The lower end of a turnbuckle jack that sets the altitude of a telescope mount is needed 200 times a year; it takes 1.8 kN of compression outdoors, and all heights here are from its lower pin's axis. The 6 mm pin sits in a fork with an 8.2 mm gap, 6.5 mm above the fork's floor, and the jack leans between 19 and 29 degrees from square to that floor. The fork's cheeks are 13 mm wide and rise 5.5 mm above the pin's axis, with top corners of 3 mm radius. A right-hand M10 × 1.5 nut, 13 mm long, travels with its lower face between 18 and 83 mm, the bore that receives the screw's upper end is 10.5 mm wide and closes at 103 mm when the jack is shortest, and a guard tube of 21.5 mm bore and 25 mm outside diameter must be carried from 11 mm upward.

Nut travel fixes the length. At full reach the nut's top stands at 83 + 13 = 96 mm, and at the shortest setting the bore closes at 103 mm, so the screw ends at 99 mm.

It is turned from stainless 303, since the thread is exposed to dew and cannot be painted. The weakest section, an 8 mm neck under the thread, carries 1,800 N / 50 mm² = 36 MPa.

The eye is milled to 8 mm, for 0.2 mm of play in the fork, and reamed 6.05 mm. Its end decides whether the jack can lean. A square end 6 mm from the pin would reach 8.2 mm at 29 degrees and strike the floor at 6.5 mm. With corners of 5.5 mm radius it reaches 6.2 mm and clears by 0.3 mm. Above the eye, the collar starts at 7.5 mm: at 29 degrees the fork's cheeks reach 6.9 mm along the jack, and clear it by 0.6 mm.

A 25 mm collar ends at 11 mm and stops the guard tube. Above it, a 6 mm long seat is 0.05 mm over the tube's bore, so the tube is pressed on.

The part in CadQuery (millimetres):

```python
"""Jack lower screw. M10, right hand."""

import cadquery as cq

LEAD_IN = 0.5
JACK_PIN = 6
EYE_W = 8
EYE_END_R = 5.5
JACK_D = 25
JACK_BORE = 21.5
JACK_SLEEVE_AT = 11
JACK_HEAD_END = 17
JACK_SCREW_END = 99

JACK_SEAT = JACK_BORE / 2 + 0.025  # the guard tube is pressed on

screw = (
    cq.Workplane("XZ")
    .moveTo(0, -6)
    .lineTo(6 - EYE_END_R, -6)
    .tangentArcPoint((6, -6 + EYE_END_R), relative=False)
    .lineTo(6, 7.5)
    .lineTo(JACK_D / 2 - 3, 7.5)
    .lineTo(JACK_D / 2, 7.5 + 3)
    .lineTo(JACK_D / 2, JACK_SLEEVE_AT)
    .lineTo(JACK_SEAT, JACK_SLEEVE_AT)
    .lineTo(JACK_SEAT, JACK_HEAD_END - LEAD_IN)
    .lineTo(JACK_SEAT - LEAD_IN, JACK_HEAD_END)
    .lineTo(4, JACK_HEAD_END)
    .lineTo(4, JACK_HEAD_END + 3)
    .lineTo(5, JACK_HEAD_END + 4)
    .lineTo(5, JACK_SCREW_END - 1)
    .lineTo(5 - 1, JACK_SCREW_END)
    .lineTo(0, JACK_SCREW_END)
    .close()
    .revolve(360, (0, 0), (0, 1))
)

# flats of the eye
flat_depth = 8 - EYE_W / 2
flat_x = EYE_W / 2 + flat_depth / 2
flats = (
    cq.Workplane("XY", origin=(0, 0, -8))
    .pushPoints([(flat_x, 0), (-flat_x, 0)])
    .rect(flat_depth, 16)
    .extrude(7.5 + 8)
)

# pin hole
pin_hole = cq.Workplane("YZ").circle((JACK_PIN + 0.05) / 2).extrude(EYE_W / 2, both=True)

result = screw.cut(flats).cut(pin_hole)
```
